Six wheel screws lie in the face of a drive wheel's hub, and this part shields them from dirt and the hose's jet. It must come off by hand with a screwdriver whenever the wheel is changed, and go back on without tools. Depths count from the flat hub face around the screws. The screws' pockets reach out to radius 20.3, and their heads end 0.2 below the face. An 18 mm bore in the middle has a groove of 18.3 diameter from 1.4 to 3.4 deep; the shaft's end closes the bore at 4.7, except for a channel 3 wide in the bore's wall, which starts 3.9 deep and lets air and water out at the hub's back. Openings in the hub start at radius 29.5, and from one of them a slot 8 wide and 1.5 deep runs inward to radius 24. The wheel turns at 136 rpm and is hosed clean. Volume: 2,000 a year.

The cap carries no load, so it only has to cover and snap. I turn it in one piece from 6061 bar, which doesn't rust under the hose.

The disc is 58 across. That covers the screw pockets, stops 0.5 short of the openings, and lies 5 mm over the slot, so a screwdriver gets under its edge. It is 1.3 thick, with a 1 mm chamfer outside. A spigot of 17.94 centres it in the bore and ends 4.4 deep, 0.3 clear of the shaft. Its groove, 2.1 wide and 1.15 deep, takes a 15 × 1.5 O-ring. The ring is squeezed on the way in and opens into the bore's groove, so it both holds the cap and seals the bore from the front. The channel in the bore's wall starts behind the ring, so no trapped air pushes the cap out again. The screw pockets lie outside the ring; there the flat disc keeps off dirt and the jet, but isn't watertight. A small chamfer at the spigot's end leads it in.

CAD program (CadQuery, mm):

```python
"""Centre cap.

Stations run along Z from the disc's outer face toward the shaft. The hub face, from which the brief counts its depths, is at station 1.3.
"""

import cadquery as cq

SLIP = 0.03  # play of a pilot, taken off the shaft
GROOVE_W = 2.1
GROOVE_DEPTH = 1.15
CAP_D, CAP_T, CAP_EDGE = 58, 1.3, 1
CAP_GROOVE, CAP_REACH = 2.5, 5.7  # its spigot carries an O-ring
HUB_BORE_D = 18

CAP_SPIGOT = HUB_BORE_D - 2 * SLIP

disc = cq.Workplane("XY").circle(CAP_D / 2).extrude(CAP_T).faces("<Z").edges().chamfer(CAP_EDGE)

spigot = (
    cq.Workplane("XY")
    .workplane(offset=CAP_T)
    .circle(CAP_SPIGOT / 2)
    .extrude(CAP_REACH - CAP_T)
    .faces(">Z")
    .edges()
    .chamfer(0.3)
)

o_ring_groove = (
    cq.Workplane("XY")
    .workplane(offset=CAP_GROOVE)
    .circle(CAP_D / 2)
    .circle(CAP_SPIGOT / 2 - GROOVE_DEPTH)
    .extrude(GROOVE_W)
)

result = disc.union(spigot).cut(o_ring_groove)
```
